In the wheel drive of a robotic mower, this double gear passes torque from the first cluster to the output gear. Heights are from the gear case's back face. It is driven by a 12-tooth pinion of module 1, shifted +0.35, at 33 mm centres and 13.3 to 21.3 mm up, and steps down 4.5 to 1. It drives a 54-tooth gear of module 1.25, shifted −0.35, at 41.25 mm centres and 22 to 30 mm up, whose 22 mm hub lies just below those teeth. It turns at 173 rpm on a 5 mm fixed pin with an oil-filled bush, 7 mm outside and 12 long, between faces at 16.0 and 28.5 mm; the case wall is 29.5 mm from the axis. Torque is 0.62 N m in steady work and 1.33 N m at the current limit, both ways, in grease. With two to a mower, 40,000 are needed a year.

At 1.33 N m the small pinion carries 1.33 / 0.0075 = 178 N. Over the 6.2 mm of shared face that is about 77 MPa at the tooth root, more than acetal bears, so the gear is steel. Two toothed steps on one axis press well from powder, with no tooth cutting for 40,000 pieces.

The wheel has 54 teeth of module 1, is 5 mm wide and is shifted −0.35 to suit its pinion. The driving pinion has 12 teeth of module 1.25, shifted +0.35 to thicken their roots, and is 7 mm wide. Between its root and the bore 2.9 mm of steel remain.

The whole is 12 mm long, with 0.5 mm of end play. The wheel's tips run 2.6 mm clear of the output gear's hub. The gear is hardened to 50 HRC, and its 7 mm bore is then ground to H7, because hardening moves it and the bush is pressed in.

The part in FreeCAD (millimetres):

```python
"""Second cluster gear."""

import math
import FreeCAD as App
import Part
from FreeCAD import Vector

STAGES = [(0.8, 12, 60), (1.0, 12, 54), (1.25, 12, 54)]  # module, pinion, wheel
SHIFT = 0.35
BACKLASH = 0.12
GEAR_Z = [(5.8, 13.8), (6.3, 13.3, 21.3), (16.2, 21.2, 28.2), (16, 22, 30)]  # faces of the motor pinion, the two clusters and the output gear
GEAR_BUSH_D = 7


def polar(r, angle):
    return Vector(r * math.cos(math.radians(angle)), r * math.sin(math.radians(angle)), 0)


def teeth(module, count, shift):
    """The outline of an involute gear of 20 degrees, with a tooth on +x."""
    pitch, pressure = module * count / 2, math.radians(20)
    base, tip, root = pitch * math.cos(pressure), pitch + module * (0.95 + shift), pitch - module * (1.25 - shift)

    def involute(r):
        a = math.acos(min(base / r, 1))
        return math.tan(a) - a

    def half(r):
        thickness = module * (math.pi / 2 + 2 * shift * math.tan(pressure) - BACKLASH / 2)
        return math.degrees(thickness / (2 * pitch) + involute(pitch) - involute(r))

    def at(r, side, k):
        return polar(r, k * 360 / count + side * half(r))

    start = max(root, base)
    radii, edges = [start, start + (tip - start) * 0.45, tip], []
    for k in range(count):
        edges.append(Part.Arc(*[at(r, -1, k) for r in radii]).toShape())
        edges.append(Part.LineSegment(at(tip, -1, k), at(tip, 1, k)).toShape())
        edges.append(Part.Arc(*[at(r, 1, k) for r in radii[::-1]]).toShape())
        if root < base - 0.01:
            gap = [at(start, 1, k), at(root, 1, k), at(root, -1, k + 1), at(start, -1, k + 1)]
        else:
            gap = [at(start, 1, k), at(start, -1, k + 1)]
        edges += [Part.LineSegment(p, q).toShape() for p, q in zip(gap, gap[1:])]
    return Part.Face(Part.Wire(edges))


def toothed(stage, wheel, z0, z1):
    module, *counts = STAGES[stage]
    outline = teeth(module, counts[wheel], -SHIFT if wheel else SHIFT)
    return outline.translated(Vector(0, 0, z0)).extrude(Vector(0, 0, z1 - z0))


bore = GEAR_BUSH_D

low, middle, top = GEAR_Z[2]
cluster = toothed(1, 1, low, middle).fuse(toothed(2, 0, middle, top))
cluster = cluster.cut(Part.makeCylinder(bore / 2, top - low, Vector(0, 0, low)))

result = cluster.removeSplitter()
Part.show(result)
```
